We need the pivot on which the spine of a shoulder-support exoskeleton leans sideways, 20 degrees each way. 200 a year.

Datum: the front face of the lumbar plate, z counted backwards, away from the wearer.
- The plate is 6.35 thick. It has a reamed 20 mm hole and four M4 threads at 14.5 mm radius, on the diagonals.
- Two sliding arms lie behind the plate, from z 6.5 to 12.9. At their innermost setting they must stop 10 mm from the axis.
- The spine's foot has two 15 mm bushes with rounded mouths (1.2 mm). With their flanges it fills z 15.75 to 35.55.
- A cap 20.4 mm across closes the end. An M6 × 12 countersunk screw holds it.

At full support, with both arms raised above level, the foot tips the pivot fore and aft with up to 92 N m. A pad against the wearer's back leaves a 42 mm round opening, 5 mm deep, in front of the plate. Expect sweat and dust.

The moment settles this part. At the root of a 15 mm pin, 92 N m gives 92,000 / 329 mm³ = 280 MPa, so I choose 42CrMo4 and a 1 mm root radius, which the bushes' mouths clear.

A 40 mm flange, 3 thick, sits on the plate's front face and leads the moment into it. Tipping about the flange's edge, the two far screws take about 1.4 kN each. Their heads are countersunk, so nothing stands proud towards the wearer.

The 20 mm body fills the plate's hole and runs on to z 15.65. Behind the plate it is the stop for both sliding arms, and its end is the shoulder beside the foot. The pin is 20 long, which leaves the foot 0.2 of end play under the cap. Its M6 thread is 12 deep and ends 8 short of the root, so the most stressed section is solid.

Everything but the flange's holes is round about one axis, so it is turned from a sawn slug and then drilled in a jig.

Sweat would rust steel that is only blackened, and a rusty pin wears out its bushes, so the drilled part is nitrocarburised and oxidised before it is fitted. That adds about 0.01 to its diameters. Pin and body are turned 0.03 under 15 and 20, so they end 0.02 under and still fit bushes and plate.

CAD program (FreeCAD, mm):

```python
"""Pivot boss. The pin that the spine leans on, with the flange that leads its moment into the lumbar plate."""

import math
import FreeCAD as App
import Part
from FreeCAD import Vector

PLATE = 6.35
LEAD_IN = 0.3  # chamfer on the end of the 20 mm body
CLEAR = {3: 3.4, 4: 4.5, 5: 5.5, 6: 6.6, 10: 10.5}  # ISO 273 clearance holes
SINK = {3: 6.72, 4: 8.96, 6: 13.44}  # ISO 10642 heads
BOSS_D, BOSS_OUT, BOSS_FLANGE, BOSS_FLANGE_T, BOSS_SCREW_R = 20, 9.3, 40, 3, 14.5
LEAN_PIN_D, LEAN_PIN_L, LEAN_PIN_ROOT = 15, 20, 1
HUB_TAP = 12
UP, DOWN = Vector(0, 0, 1), Vector(0, 0, -1)


def sin(angle):
    return math.sin(math.radians(angle))


def cos(angle):
    return math.cos(math.radians(angle))


def polar(radius, angle):
    return (radius * cos(angle), radius * sin(angle))


BOSS_SCREWS = [polar(BOSS_SCREW_R, 45 + 90 * k) for k in range(4)]


def bore(shape, spots, d, depth, mouth=0, direction=DOWN):
    """Holes that run in the given direction from each spot, with a 90 degree countersink of that diameter at the mouth."""
    tools = []
    for spot in spots:
        tools.append(Part.makeCylinder(d / 2, depth, spot, direction))
        if mouth:
            tools.append(Part.makeCone(mouth / 2, d / 2, (mouth - d) / 2, spot, direction))
    return shape.cut(tools)


def at_z(spots, z):
    return [Vector(x, y, z) for x, y in spots]


def outline(points):
    """Straight edges through (radius, z) points."""
    return Part.makePolygon([Vector(r, 0, z) for r, z in points]).Edges


def turned(edges):
    """A piece turned about z from its closed profile."""
    return Part.Face(Part.Wire(edges)).revolve(Vector(0, 0, 0), UP, 360)


BOSS_SHOULDER, BOSS_END = PLATE + BOSS_OUT, PLATE + BOSS_OUT + LEAN_PIN_L
BODY_R, PIN_R = BOSS_D / 2 - 0.015, LEAN_PIN_D / 2 - 0.015
ROOT_R, ROOT_Z = PIN_R + LEAN_PIN_ROOT, BOSS_SHOULDER + LEAN_PIN_ROOT  # centre of the root fillet

root = Part.Arc(Vector(ROOT_R, 0, BOSS_SHOULDER),
                Vector(ROOT_R - LEAN_PIN_ROOT * cos(45), 0, ROOT_Z - LEAN_PIN_ROOT * sin(45)),
                Vector(PIN_R, 0, ROOT_Z)).toShape()
BOSS_PROFILE = [
    *outline([(0, -BOSS_FLANGE_T), (BOSS_FLANGE / 2, -BOSS_FLANGE_T), (BOSS_FLANGE / 2, 0), (BODY_R, 0),
              (BODY_R, BOSS_SHOULDER - LEAD_IN), (BOSS_D / 2 - LEAD_IN, BOSS_SHOULDER), (ROOT_R, BOSS_SHOULDER)]),
    root,
    *outline([(PIN_R, ROOT_Z), (PIN_R, BOSS_END - 0.5), (LEAN_PIN_D / 2 - 0.5, BOSS_END), (0, BOSS_END),
              (0, -BOSS_FLANGE_T)]),
]

blank = turned(BOSS_PROFILE)  # sizes before nitrocarburising, which adds about 0.01 to the diameters
boss = bore(blank, [Vector(0, 0, BOSS_END)], 6, HUB_TAP)  # M6
boss = bore(boss, at_z(BOSS_SCREWS, -BOSS_FLANGE_T), CLEAR[4], BOSS_FLANGE_T, SINK[4], UP)

result = boss
Part.show(result)
```
